Three of these cores in a row carry the magnets of a servo motor's rotor, which makes 15,000 a year. Each is 30 mm long and is bonded to a 21.98 h6 shaft, on which a key 3 mm wide and 16 mm long stands 1.2 mm proud, in line with the middle of one magnet. Round it go six arc magnets, 15 mm wide, 29.8 mm long and 16.5 mm in inside radius, to be placed within 0.1 mm while their glue sets; the core returns their flux, 0.17 mWb each way between neighbours, passes 3.8 N m and runs at 7,500 rpm.

Pressing and sintering iron powder gives ribs and keyway in one stroke, and 15,000 a year pay for the die. Only the bore is sized afterwards, to 22 H7.

The core is a ring 33 mm outside, with 5.5 mm of wall. Between two poles that wall carries 0.17 mWb/(5.5 × 30 mm²) = 1.0 T. The keyway thins it to 4.1 mm, but under the middle of a magnet, where the flux parts to both sides and little runs round the ring.

Six ribs, 1.5 mm wide and 0.8 mm high, stand between the magnets and leave each about 0.1 mm of play a side, so no gluing fixture has to place them. The bond carries the torque: 3.8 N m at 11 mm radius is about 340 N, under 0.2 MPa. Both ends of the bore have a lead-in that ends in a 0.2 mm flat, which spares the punch a feather edge.

The part in FreeCAD (millimetres):

```python
"""Rotor core."""

import FreeCAD as App
import Part
from FreeCAD import Vector

LEAD_IN = 0.5
SHEET_T = 0.5
SHEETS = 180
STACK_L = SHEET_T * SHEETS
POLES, CORES, CORE_D, CORE_BORE = 6, 3, 33, 22
CORE_L = STACK_L / CORES
POLE_RIB_W, POLE_RIB_H, PUNCH_FLAT = 1.5, 0.8, 0.2  # ribs on the cores place each magnet within 0.1
KEY_W = 3
KEY_HUB = 1.4

Z = Vector(0, 0, 1)


def rounded_bar(x, length, width, radius):
    """A bar as long as the core, from x outwards, with its upright edges rounded."""
    bar = Part.makeBox(length, width, CORE_L, Vector(x, -width / 2, 0))
    upright = [e for e in bar.Edges if abs(e.BoundBox.ZLength - CORE_L) < 0.01]
    return bar.makeFillet(radius, upright)


def core_outline():
    # the cylinder's seam lies under a rib
    body = Part.makeCylinder(CORE_D / 2, CORE_L).rotated(Vector(), Z, 180 / POLES)
    rib = rounded_bar(CORE_D / 2 - POLE_RIB_H, 2 * POLE_RIB_H, POLE_RIB_W, 0.3)
    ribs = [rib.rotated(Vector(), Z, (i + 0.5) * 360 / POLES) for i in range(POLES)]
    return body.multiFuse(ribs).removeSplitter()


def core_hole(bore):
    key = rounded_bar(0, CORE_BORE / 2 + KEY_HUB, KEY_W, 0.16)
    return Part.makeCylinder(bore / 2, CORE_L).fuse(key).removeSplitter()


r = CORE_BORE / 2
core = core_outline().cut(core_hole(CORE_BORE))

# each lead-in ends in a flat, which spares the punch a feather edge
r_flat = r + PUNCH_FLAT
core = core.cut(Part.makeCone(r_flat + LEAD_IN, r_flat, LEAD_IN))
core = core.cut(Part.makeCone(r_flat, r_flat + LEAD_IN, LEAD_IN, Vector(0, 0, CORE_L - LEAD_IN)))

result = core.removeSplitter()
Part.show(result)
```
